Each end of a robot arm's spring balancer hangs on a pin and must swing freely. The end fitting joins the pin's bearing to the balancer.

- Bearing: sealed spherical roller bearing, 40 × 80 × 28 mm, centred in the fitting. It goes in from one side, and a cap 104 mm across, held by three M5 screws on a 93 mm circle, closes that side.
- On the other side the pin's boss stands 36 mm from the bearing's middle, and a 52 mm shoulder of the pin reaches in to the bearing.
- The balancer's end face lies 76 mm from the bearing's middle. It has an M20 thread in its centre.
- Pull: 6 to 14 kN, changing with every swing of the arm.
- Indoor use, dust.
- 300 a year.

A ring with a neck is awkward to cut from solid, so I cast it in steel in a sand mould, then face and bore it. Steel suits a pull that changes with every stroke.

The ring is 106 mm across and 50 mm wide, 11 mm short of the pin's boss. The bearing's bore is 80 H7 and 39 mm deep, which centres the bearing. The cored 62 mm hole behind it leaves a lip for the outer ring to rest on, and clears the pin's shoulder by 5 mm. Beside the bearing the wall is 13 mm: 14,000 / (2 × 13 × 39) = 14 MPa. Three M5 threads take the cap.

The neck, 46 mm across, is faced at 76 mm and tapped for an M20 stud, which carries 14,000 / 245 = 57 MPa. The thread is 21 mm deep, and no deeper, because the drill's point already comes within about 2 mm of the bearing's bore.

CAD program (CadQuery, mm):

```python
"""Balancer eye."""

import math
import cadquery as cq

DRAFT = 1.2  # on castings
PITCH = {5: 0.8, 20: 2.5}
LEAD_IN = 0.8
EYE_D, EYE_HALF = 106, 25  # the ring's diameter and half its width
PIVOT_BEARING = (40, 80, 28)  # sealed spherical roller bearing BS2-2208
CORE_D = 62
EYE_NECK = 76


def spin(points):
    return cq.Workplane("XZ").polyline(points).close().revolve(360, (0, 0), (0, 1))


def tapped(d, depth):
    """The room of one blind tapped hole, down from z = 0."""
    r, core, run = d / 2, (d - PITCH[d]) / 2, 3 * PITCH[d]
    return spin([
        (0, 0), (r, 0), (r, -depth), (core, -depth),
        (core, -depth - run), (0, -depth - run - 0.6 * core),
    ])


# The ring narrows from its middle to both faces, whose rims are chamfered at 45 degrees
flat = EYE_D / 2 - 1
slope = math.tan(math.radians(DRAFT))
bevel = (EYE_D / 2 - flat - EYE_HALF * slope) / (1 - slope)
ring = spin([
    (0, -EYE_HALF),
    (flat, -EYE_HALF),
    (flat + bevel, -EYE_HALF + bevel),
    (EYE_D / 2, 0),
    (flat + bevel, EYE_HALF - bevel),
    (flat, EYE_HALF),
    (0, EYE_HALF),
])
neck = cq.Workplane("YZ").circle(23).extrude(EYE_NECK)

# The cored hole and the bearing's seat
seat_r, shoulder = PIVOT_BEARING[1] / 2, -PIVOT_BEARING[2] / 2
bore = spin([
    (0, -EYE_HALF),
    (CORE_D / 2, -EYE_HALF),
    (CORE_D / 2, shoulder),
    (seat_r, shoulder),
    (seat_r, EYE_HALF - LEAD_IN),
    (seat_r + LEAD_IN, EYE_HALF),
    (0, EYE_HALF),
])

stud = tapped(20, 21).rotate((0, 0, 0), (0, 1, 0), 90).translate((EYE_NECK, 0, 0))
cap = tapped(5, 12).translate((93 / 2, 0, EYE_HALF))

result = ring.union(neck).cut(bore).cut(stud)
for k in range(3):
    result = result.cut(cap.rotate((0, 0, 0), (0, 0, 1), 120 * k))
```
